- A finger pushes this button to open a large circuit breaker by hand.
- Datum: the front face of the breaker's cover, on the button's axis.
- Cover: an opening 26.7 mm square, with a guide that ends 6 mm behind the face. The button must not come out through it.
- Trip tab: a steel tab, 8 mm wide, centred 4 mm to the left. Its front face is 29 mm back, and its top 11 mm up. It turns about a shaft 37 mm back and 5 mm down, and must turn about 21°.
- A steel frame plate stands 14 mm back, from 14 to 18 mm to the left, and reaches up to 3 mm below the axis. It can serve as a stop.
- Stroke: 6 mm. The tab's own spring returns it.
- Push: about 25 N by estimate, 10,000 times.
- Flame-retardant material, −20 to 60 °C.
- 1,500 a year.

The finger and the trip tab are out of line, so the button is a wide cap with an offset blade. Both are one injection moulding in flame-retardant polycarbonate.

The cap is 26 mm square and stands up to 1.5 mm proud of the cover. It is hollow, with 2 mm side walls and a 2.5 mm front.

The blade sits 4 mm to the left and 8.8 mm up, in line with the tab. It ends 27 mm behind the cover's face, 2 mm short of the tab, so a resting button never loads the trip. Its lower edge then pushes 11.5 mm above the tab's shaft. The remaining 4 mm of the stroke turn the tab by about 22°. On the way back the tab's spring pushes the button over these 4 mm only. The last 2 mm are free play, so the cap may come to rest 0.5 mm below the cover's face; a push from there still turns the tab fully.

A flange of 34 × 30 mm lies behind the guide and keeps the button in. Its width also lets it overlap the frame plate by 3 mm, which stops it after 6 mm. A flange no wider than the cap would miss that plate.

The model, in build123d:

```python
"""Open button."""

from functools import cache
from build123d import *

SIDES = (-1, 1)
DRAFT = 0.5
ROOT_R = 1
CASE_PITCH = 364
CASES_X = [s * CASE_PITCH / 2 for s in SIDES]
COVER_WALL = 3
NOSE_FRONT = -12
BUTTONS_X = (160, 217)
BUTTON_Z = 252
BUTTON_W = 26
MECHANISM_X = CASES_X[1]
OPEN_LATCH = (25, 247)
LATCH_NOSE = (-6, 16)
TRIP_BAR_SPINE = (-16, -10)
TRIP_TAB_X = -26


class Datum:
    """Sketch planes on which the product's y and z hold, for a piece whose origin lies at this point."""

    def __init__(self, origin=(0, 0)):
        self.y, self.z = origin

    def side(self, x):
        """(y, z), extrudes to the right."""
        return Plane((x, -self.y, -self.z), (0, 1, 0), (1, 0, 0))

    def front(self, y):
        """(x, z), extrudes to the front."""
        return Plane((0, y - self.y, -self.z), (1, 0, 0), (0, -1, 0))

    def back(self, y):
        """(-x, z), extrudes to the rear."""
        return Plane((0, y - self.y, -self.z), (-1, 0, 0), (0, 1, 0))

    def level(self, z):
        """(x, y), extrudes upward."""
        return Plane((0, -self.y, z - self.z), (1, 0, 0), (0, 0, 1))


CUT = Mode.SUBTRACT


def panes(centres, width, height, mode=Mode.ADD, r=0):
    with Locations(*centres):
        RectangleRounded(width, height, r, mode=mode) if r else Rectangle(width, height, mode=mode)


def hollow(axis, depth, draft=DRAFT, r=ROOT_R):
    """Sinks the sketch along that axis as drafted pockets, whose floors blend into their walls."""
    for room in extrude(amount=depth, taper=draft, mode=Mode.PRIVATE).solids():
        floor = room.faces().filter_by(axis).sort_by(SortBy.AREA)[0]
        add(room.fillet(r, floor.edges()), mode=CUT)


BUTTON_DATUM = (NOSE_FRONT, BUTTON_Z)


def push_button(stem_x, latch, nose):
    """A hollow cap with a flange behind the cover and a blade that ends that far from the latch."""
    at, flange_y, wall = Datum(BUTTON_DATUM), NOSE_FRONT + 2 * COVER_WALL, 2
    centre, reach = [(0, BUTTON_Z)], latch[0] + nose
    with BuildPart() as button:
        with BuildSketch(at.front(flange_y)):
            panes(centre, BUTTON_W, BUTTON_W, r=2)
        extrude(amount=flange_y - NOSE_FRONT + 1.5, taper=DRAFT)
        fillet(button.edges().group_by(Axis.Y)[0], 1)
        with BuildSketch(at.front(flange_y + wall)):
            panes(centre, BUTTON_W + 8, BUTTON_W + 4, r=2)
        extrude(amount=wall)
        with BuildSketch(at.front(flange_y + wall)):
            panes(centre, BUTTON_W - 2 * wall, BUTTON_W - 2 * wall, r=1)
        hollow(Axis.Y, 7, r=wall / 4)
        with BuildSketch(at.back(NOSE_FRONT + 1)):
            panes([(-stem_x, latch[1] + LATCH_NOSE[1] - 2.2)], 2.4, 5)
        extrude(amount=reach - NOSE_FRONT - 1, taper=DRAFT)
    return button.part


@cache
def make_open_button():
    return push_button(MECHANISM_X + TRIP_TAB_X - BUTTONS_X[0], OPEN_LATCH, TRIP_BAR_SPINE[1])


result = make_open_button()
```
